This is the fixed axle for a track's idler wheel, carried between the two arms of a fork. Measure from the middle of the wheel.

- Two ball bearings, bore 20 mm, sit side by side from -14 to +14 mm. The axle stands still and the wheel turns.
- Next to them are 12 mm long seal sleeves, bore 20.2 mm, out to ±26 mm.
- The fork's arms run from 26 to 34 mm on each side and have 20.5 mm holes.
- Arms, sleeves and inner rings must be squeezed together with about 31 kN, so that nothing creeps round. The arms can spring inwards for this.
- Peak radial load from the track: 6.8 kN.
- The wheel must come out with spanners, in the field. Mud and water.
- Yearly need: 400.

The squeeze has to go through the stack and not into a shoulder on the axle. So the axle is a plain 20 mm bar with an M16 thread at each end for a washer and lock nut.

The ground seat, at most 19.99 mm in diameter over the zinc, is 64 mm long. It ends 2 mm inside each arm's outer face, so the washers press on the arms.

Each bearing carries 3.4 kN, 23 mm inboard of the arm's middle: 78 N m, or 100 MPa in the 20 mm section. The clamping force is harder on the 13 mm thread reliefs, where 31 kN gives 234 MPa. That calls for C45 rather than mild steel.

The overall length of 120 mm lets the thread stand just proud of a tall lock nut. The axle is turned from bar, threaded, ground on the seat for the bearings and zinc plated against rust. Zinc 5 to 8 µm thick adds 0.010 to 0.016 mm to the diameter, so the seat is ground to 19.97 mm and ends at 19.980 to 19.986 mm. Ground to 19.99 mm, it would grow to as much as 20.006 mm, and the bearings, with bores of 19.990 to 20.000 mm, would stick on it in the field.

The part in build123d (millimetres):

```python
"""Idler axle."""

from functools import cache
from build123d import *

AXLE_D = 19.99
AXLE_THREAD = 16
AXLE_RELIEF_D = 13
AXLE_RELIEF_W = 4
IDLER_AXLE_SEAT, IDLER_AXLE_L = 64, 120
SHAFT_CHAMFER = 1
THREAD_CHAMFER = 1.5


def outline(points, rounds=None):
    """A face through the points; rounds gives a radius for some of them, by their number."""
    with BuildSketch() as face:
        with BuildLine():
            Polyline(*points, close=True)
        make_face()
        for k, radius in (rounds or {}).items():
            fillet(face.vertices().sort_by_distance((*points[k], 0))[0], radius)
    return face.sketch


def turned(points, rounds=None):
    """A solid of revolution about Z from (radius, z) points."""
    section = outline(points, rounds)
    with BuildPart() as part:
        with BuildSketch(Plane.XZ):
            add(section)
        revolve(axis=Axis.Z)
    return part.part


def axle(seat, length):
    big, relief, thread = AXLE_D / 2, AXLE_RELIEF_D / 2, AXLE_THREAD / 2
    s, e = seat / 2, length / 2
    half = [(big, s - SHAFT_CHAMFER), (big - SHAFT_CHAMFER, s), (relief, s), (relief, s + AXLE_RELIEF_W), (thread, s + AXLE_RELIEF_W), (thread, e - THREAD_CHAMFER), (thread - THREAD_CHAMFER, e), (0, e)]
    return turned([(r, -z) for r, z in half[::-1]] + half)


@cache
def make_idler_axle():
    return axle(IDLER_AXLE_SEAT, IDLER_AXLE_L)


result = make_idler_axle()
```
